An actuator lifts a sweeper's roller brush through a plunger that must also slide freely by 42 mm, so the brush can follow the road. This part houses that plunger. Its upper end screws on the actuator's rod, an M10 thread 9 mm long. Its lower end is closed by a gland nut with an M24 × 1.5 thread, which enters by 10 mm.

The plunger rests on the nut. Its head is 22.3 mm across and its top stands 68 mm above the nut's end; a spring 21.2 mm across surrounds the stem below the head. At the top of its travel the head must meet a solid stop. The actuator pulls with up to 900 N. The unit passes a deck opening whose nearest edges lie 19 mm from its axis, in spray and dust. 300 a year.

The length adds up from what goes inside: 10 mm for the nut, 68 for plunger and spring, 42 of travel and 10 for the closed head. That makes 130 mm.

The head is 10 mm thick because the rod's thread is 9 mm long. The rod then ends inside it, and the plunger meets the head's flat face and not the rod.

The bore is 22.5 mm, which guides the plunger's head with 0.1 mm a side and leaves the spring free. At the mouth the M24 × 1.5 thread is cut 11 mm deep, 1 mm more than the nut needs.

The outside is 30 mm and leaves 4 mm to the nearest edges of the deck's opening. The weakest section is at the lower thread: 900 N on 254 mm² is under 4 MPa, so the wall is there for stiffness and for the thread. With so little stress, a free-cutting steel is the right choice for a deep bore and two threads. Zinc plating keeps rust off the outside. It hardly reaches the far end of a bore 120 mm deep, where rust would jam the plunger, so the bore must be greased before the plunger goes in.

The model, in FreeCAD:

```python
"""Spring tube."""

import FreeCAD as App
import Part
from FreeCAD import Vector

ROLLER_FLOAT = (42, 130)
CARTRIDGE_BORE = 22.5
CARTRIDGE_HEAD = 10
GLAND = (5, 10)

length = ROLLER_FLOAT[1]

mouth, r = GLAND[1] + 1 - length, CARTRIDGE_BORE / 2
points = [
    (12, -length),
    (15 - 0.5, -length),
    (15, -length + 0.5),
    (15, -1.5),
    (15 - 1.5, 0),
    (5, 0),
    (5, -CARTRIDGE_HEAD),
    (r, -CARTRIDGE_HEAD),
    (r, mouth),
    (12, mouth),
]
profile = Part.makePolygon([Vector(x, 0, z) for x, z in points + points[:1]])
tube = Part.Face(profile).revolve(Vector(0, 0, 0), Vector(0, 0, 1), 360)

result = tube
Part.show(result)
```
